A phenolic hand knob outside a machine's cast wall has to turn a selector shaft that ends inside it, and this piece connects the two. Outward from the shaft's shoulder, the shaft has an 8 mm end 10.5 mm long, with a flat 3 mm from the axis on its last 5 mm; swinging forks leave only 14 mm across free between 1 and 4 mm; the wall, with a 19 mm hole, lies between 17.7 and 25.7 mm; and the knob, with a 26 mm boss, begins at 28 mm and is 23.5 mm thick in the middle. The knob goes on last, from outside, and can be secured only from inside the frame, through a rear window; it turns against a detent of 0.22 N m, in oil mist and dust, and 1,000 a year are needed.

The piece is a stepped brass bar, 46 mm long, that starts at the shaft's shoulder and ends 18 mm deep in the knob. Most of it is 18 mm across, which passes the wall's hole with 0.5 mm all round. That would strike the forks, so the first 5.5 mm are slimmed to 12 mm, which still leaves 2 mm of wall round the shaft.

The socket is reamed to 8 mm, and the shaft's flat takes the torque through an M4 set screw 8.5 mm from the mouth. There the body has its full 18 mm and gives the thread 5 mm of length. The screw lies inside the frame's wall, where a key reaches it through the rear window.

The knob is moulded hot round the far end, which is knurled so that it cannot turn in the phenolic. The socket is blind, so no moulding compound can enter it from the knob's side. Brass turns, knurls and taps quickly, and does not rust in the wall's opening.

The part in OpenSCAD (millimetres):

```openscad
// Knob insert. Knurled where the knob is moulded over it; its slim nose passes between the forks.
// The origin is on the axis where the knob begins, with z outward; the shaft's shoulder is at z = -28.

$fn = 96;

FLOAT = 0.2;
KNOB_X = 75.5;
INSERT_D = 18;
INSERT_L = 18;
PLUG_D = 8;
PLUG_X = [47.5, 58];
INSERT_NOSE_X = 53;
KNOB_SCREW_X = 56;
SELECTOR_D = 12;
eps = 0.01;

mouth = PLUG_X[0] - KNOB_X;
floor_z = PLUG_X[1] - KNOB_X;
nose_z = INSERT_NOSE_X - KNOB_X;

// A hole from the origin upward.
module drill(d, depth) {
    translate([0, 0, -eps])
        cylinder(d = d, h = depth + eps);
}

// A blind reamed socket; the drill goes a little further.
module ream(d, depth, lead_in = FLOAT) {
    drill(d, depth);
    drill(d - FLOAT, depth + 1);
    translate([0, 0, -eps])
        cylinder(r1 = d / 2 + lead_in + eps, r2 = d / 2 - lead_in, h = 2 * lead_in + eps);
}

difference() {
    union() {
        translate([0, 0, mouth])
            cylinder(d = SELECTOR_D, h = nose_z - mouth + 1);
        translate([0, 0, nose_z])
            cylinder(d = INSERT_D, h = INSERT_L - nose_z);
    }
    translate([0, 0, mouth])
        ream(PLUG_D, floor_z - mouth + 1);
    translate([0, 0, KNOB_SCREW_X - KNOB_X])
        rotate([0, 90, 0])
            drill(4, INSERT_D);
}
```
